This arm carries four graphite brushes round a ring transformer and leads 15.8 A from one pair to the other. It turns 163 degrees each way about a vertical spindle, under oil at up to 85 °C, and should help to carry the contacts' heat into the oil.

From the spindle axis:
- Hub: an insulating neck, 30 mm in diameter, passes through the arm. The arm lies on a 56 mm flange with three M4 threads evenly spaced on a 44 mm circle, one of them toward the outer brush holder.
- Outer brush holder: centred at 103.75 mm, 42 mm radially by 25 across. It passes upright through the arm.
- Inner brush holder: centred at 46 mm on the opposite side, 25 mm radially by 32 across, also upright.
- Each brush has a flexible lead with an M4 lug, which lands about 50 mm from the brush and is undone from above.

Each brush pushes up with 2.3 N. The next regulator's axis is 260 mm away and its arm turns independently, so stay within 128 mm. We need 600 a year.

A flat brass plate, 4 mm thick, is conductor, carrier and cooling fin in one. It is laser-cut and then tumbled to deburr it.

Strength and current ask for little. Two brushes at 104 mm bend it with 4.6 × 76 = 350 N mm at the flange's edge, under 2 MPa. The width, up to 87 mm, is there to spread the contacts' heat over more surface in the oil. It also makes room for the four lugs, whose M4 holes are tapped in the plate, so there are no nuts to drop into the tank.

Both holders are soldered into openings 0.2 mm larger than themselves. The outer opening has no end wall. A 5 mm strip there would end almost 130 mm from the axis, beyond the 128 mm allowed. Without it, arm and holder sweep a radius of about 125 mm.

The plate narrows to 36 mm at the outer end and 44 mm at the inner, which still leaves about 5 mm beside or behind the holders.

The model, in CadQuery:

```python
"""Brush arm. A broad plate that spreads the contacts' heat."""

from math import copysign, cos, radians, sin
import cadquery as cq

CLEAR = {3: 3.4, 4: 4.5, 5: 5.5, 6: 6.6, 8: 9, 10: 11, 24: 24.5}
RING_OD = 238
FORM_PLAY = 1  # between the ring's iron core and the plastic form that its wire is wound on
FORM_OD = RING_OD + 2 * FORM_PLAY
FORM_T = 3
WIRE_OUT = 2.5
TRACK_RAMP, TRACK_EDGE, COLLECTOR_R = (78, 85), 3, 46  # radii: of the ramp up to the outer brushes' track, of the track's rounded edge, and to the inner brushes
WINDING_R = FORM_OD / 2 + FORM_T + WIRE_OUT
TRACK_R = (TRACK_RAMP[1] + WINDING_R - TRACK_EDGE) / 2
HUB_D = 30
HUB_SCREW_R = 22
ARM_T, ARM_EDGE = 4, [(-64, 22, 5), (-16, 44, 20), (74, 36, 20), (124, 18, 4)]
BRUSH_PITCH = {"track": 19.5, "collector": 14}
HOLDER = {"track": (42, 25), "collector": (32, 25)}
HOLDER_PLAY = 0.2
PIGTAIL_REACH = (42, 28)


def pair(apart, at=(0, 0), angle=0):
    return [(at[0] + s * apart / 2 * cos(radians(angle)), at[1] + s * apart / 2 * sin(radians(angle))) for s in (-1, 1)]


HOLDER_AT = {"track": (TRACK_R, 0), "collector": (-COLLECTOR_R, 90)}  # x of the contact, and the way of its two brushes
BRUSH_AT = [(*at, 2 * k - 1) for name, (x, angle) in HOLDER_AT.items() for k, at in enumerate(pair(BRUSH_PITCH[name], (x, 0), angle))]
PIGTAIL_SCREWS = [(x - copysign(PIGTAIL_REACH[0], x), y + side * PIGTAIL_REACH[1]) for x, y, side in BRUSH_AT]

corners = [(x, y) for x, y, _ in ARM_EDGE]
arm = (
    cq.Workplane("XY")
    .polyline([(x, -y) for x, y in reversed(corners)] + corners)
    .close()
    .extrude(ARM_T)
)
for x, y, radius in ARM_EDGE:
    corner = cq.selectors.BoxSelector((x - 1, -y - 1, -1), (x + 1, y + 1, ARM_T + 1))
    arm = arm.edges("|Z").edges(corner).fillet(radius)

holes = (
    cq.Workplane("XY")
    .circle((HUB_D + 0.3) / 2)
    .polarArray(HUB_SCREW_R, 0, 360, 3)
    .circle(CLEAR[4] / 2)
    .pushPoints(PIGTAIL_SCREWS)
    .circle(4 / 2)
    .extrude(ARM_T)
)
arm = arm.cut(holes)

for kind, (x, angle) in HOLDER_AT.items():
    length, width = [side + HOLDER_PLAY for side in HOLDER[kind]]
    holder = (
        cq.Workplane("XY")
        .rect(length, width)
        .extrude(ARM_T)
        .rotate((0, 0, 0), (0, 0, 1), angle)
        .translate((x, 0, 0))
    )
    arm = arm.cut(holder)

result = arm
```
